One half of a two-part cover is wanted for the motor that slews a survey arm, two a year; it takes the side y < 0, and its partner meets it at y = 0. From the slew axis and the top of the 58 mm wide arm that carries the motor (z = 0), the motor is 50 mm across and 59 mm tall at x = -107, may shift 1 mm either way along x, and has its leads climbing beside it near x = -92, y = -32; a round neck of 115 mm diameter stands on the axis up to z = 23.5. The arm has M3 threads on top at x = -70, y = -16 and in its side at x = -70, z = -4, while overhead a turning yoke widens from 58 mm radius at z = 24 to 75 mm at 66 and 118 mm at 86, so nothing can be lifted off upward. One side of the yoke is flat, 66 mm from the axis.

Since the yoke hangs over the motor, the cover is split lengthwise and each half draws off sideways. The shape is a tower, a bulge for the leads and a bridge to the neck in one, which suits powder-printed PA12 and needs no tool at two a year. It is painted white.

The tower's wall is 2 mm, and its inner radius of 26.5 mm leaves 0.5 mm beside the motor at the end of its travel. It ends at z = 65.5 with a bevelled edge, beside the yoke's narrow part. On this side the wall swells out to make a duct for the leads.

The bridge fills the gap to the neck, stops 1.5 mm short of it and is level with its top. A 3 mm skirt laps the arm's side and takes one screw; the other sits at the bottom of a deep 6.5 mm hole in the bridge, where a straight driver reaches it once the yoke's flat side is turned toward the motor. The half ends 0.2 mm short of y = 0, so the seam never binds.

The part in CadQuery (millimetres):

```python
"""Slew front cover. Here the top of the arm lies at z = 122.5."""

import math
import cadquery as cq

WALL = 2  # of the covers
SEAM = 0.4  # between two half shells
CLEARANCE = 3.4  # ISO 273 medium
COUNTERBORE = 6.5
GRIP = 3

R25_FLANGE = 9
R25_TAIL = 21 + 1 - 55.5
BELT_PITCH = 3
RING_PULLEY_Z = 0.5
MOTOR_STANDOFF = 18.5  # from the motor's face to the middle of its belt

TURRET_SEAM = 109
TURRET_TOP = 137
TURRET_D = 118
TURRET_ARM_W = 58
SLEW_BELT_Z = TURRET_TOP + R25_TAIL + RING_PULLEY_Z
SLEW_MOTOR_Z = SLEW_BELT_Z + MOTOR_STANDOFF
SLEW_COVER_TOP = 188


def belt_span(teeth, large, small):
    a, b = [n * BELT_PITCH / math.tau for n in (large, small)]
    span = 100
    for _ in range(8):
        lean = math.asin((a - b) / span)
        span = (teeth * BELT_PITCH - math.pi * (a + b) - 2 * lean * (a - b)) / (2 * math.cos(lean))
    return span


def polar(radius, angle, about=(0, 0)):
    return about[0] + radius * math.cos(math.radians(angle)), about[1] + radius * math.sin(math.radians(angle))


def hull(level, circles, grow=0):
    """Wire of a band drawn anticlockwise round circles (u, v, r)."""
    circles = [(u, v, r + grow) for u, v, r in circles]
    pairs = list(zip(circles, circles[1:] + circles[:1]))
    normals = [math.degrees(math.atan2(b[1] - a[1], b[0] - a[0]) - math.acos((a[2] - b[2]) / math.dist(a[:2], b[:2]))) for a, b in pairs]
    band = cq.Workplane("XY", origin=(0, 0, level)).moveTo(*polar(circles[0][2], normals[-1], circles[0]))
    for k, (a, b) in enumerate(pairs):
        start, wrap = normals[k - 1], (normals[k] - normals[k - 1]) % 360
        band = band.threePointArc(polar(a[2], start + wrap / 2, a), polar(a[2], start + wrap, a))
        band = band.lineTo(*polar(b[2], normals[k], b))
    return band.close().val()


def pod(layers, inset=0):
    """Lofts a creased cover through layers of (level, circles, growth), from its open rim to its closed face."""
    shifts = [1] + [0.4] * (len(layers) - 2) + [1]
    wires = [hull(level - inset * shift, circles, grow - inset) for (level, circles, grow), shift in zip(layers, shifts)]
    return cq.Workplane(obj=cq.Solid.makeLoft(wires, True))


x, side, bridge = -belt_span(110, 56, 20), TURRET_ARM_W / 2, TURRET_TOP + R25_FLANGE
low, high = ([(x, 0, 28.5), (x - 12, -duct, 9), (x + reach, -duct, 9), (x + reach, 18, 9)] for reach, duct in ((22, 32), (19, 28)))
tower = [(SLEW_MOTOR_Z, low, 0), (SLEW_COVER_TOP - 3, high, 0), (SLEW_COVER_TOP, high, -3)]

rib = (
    cq.Workplane("YZ", origin=(-98, 0, 0))
    .polyline([(-42, SLEW_MOTOR_Z), (-38, SLEW_COVER_TOP - 4), (-35, SLEW_COVER_TOP - 4), (-35, SLEW_MOTOR_Z)])
    .close()
    .extrude(6)
)
gusset = (
    cq.Workplane("XZ", origin=(0, 7 - side, 0))
    .polyline([(x + 24, bridge - 1), (x + 36, bridge - 1), (x + 27, SLEW_COVER_TOP - 4), (x + 24, SLEW_COVER_TOP - 4)])
    .close()
    .extrude(7)
)
saddle = (
    cq.Workplane("XY", origin=(x + 19, -side - 3, TURRET_SEAM + 4))
    .box(-40 - (x + 19), 2 * (side + 3), bridge - TURRET_SEAM - 4, centered=False)
    .edges("|Z")
    .fillet(2)
)
cover = pod(tower).union(rib).union(gusset).union(saddle)

# room for the arm and the turret
cover = (
    cover
    .cut(cq.Workplane("XY", origin=(x, -side, TURRET_SEAM)).box(-x, 2 * side, SLEW_MOTOR_Z - TURRET_SEAM, centered=False))
    .cut(cq.Workplane("XY", origin=(x, -9, TURRET_SEAM)).box(-x, 18, bridge - WALL - TURRET_SEAM, centered=False))
    .cut(cq.Workplane("XY", origin=(0, 0, TURRET_SEAM)).circle((TURRET_D + 10) / 2).extrude(SLEW_MOTOR_Z - TURRET_SEAM))
    .cut(cq.Workplane("XY", origin=(0, 0, SLEW_MOTOR_Z)).circle(TURRET_D / 2).extrude(bridge - SLEW_MOTOR_Z))
    .cut(pod(tower, WALL))
)

# keep the half on the -y side
cover = cover.cut(cq.Workplane("XY", origin=(-300, -SEAM / 2, -300)).box(600, 300, 600, centered=False))

# cover screws: one down into the arm, one into its side
cover = (
    cover
    .cut(cq.Workplane("XY", origin=(-70, -16, SLEW_MOTOR_Z)).circle(CLEARANCE / 2).extrude(GRIP))
    .cut(cq.Workplane("XY", origin=(-70, -16, SLEW_MOTOR_Z + GRIP)).circle(COUNTERBORE / 2).extrude(bridge - SLEW_MOTOR_Z))
    .cut(cq.Workplane("XZ", origin=(-70, -side, 118.5)).circle(CLEARANCE / 2).extrude(GRIP))
)

result = cover
```
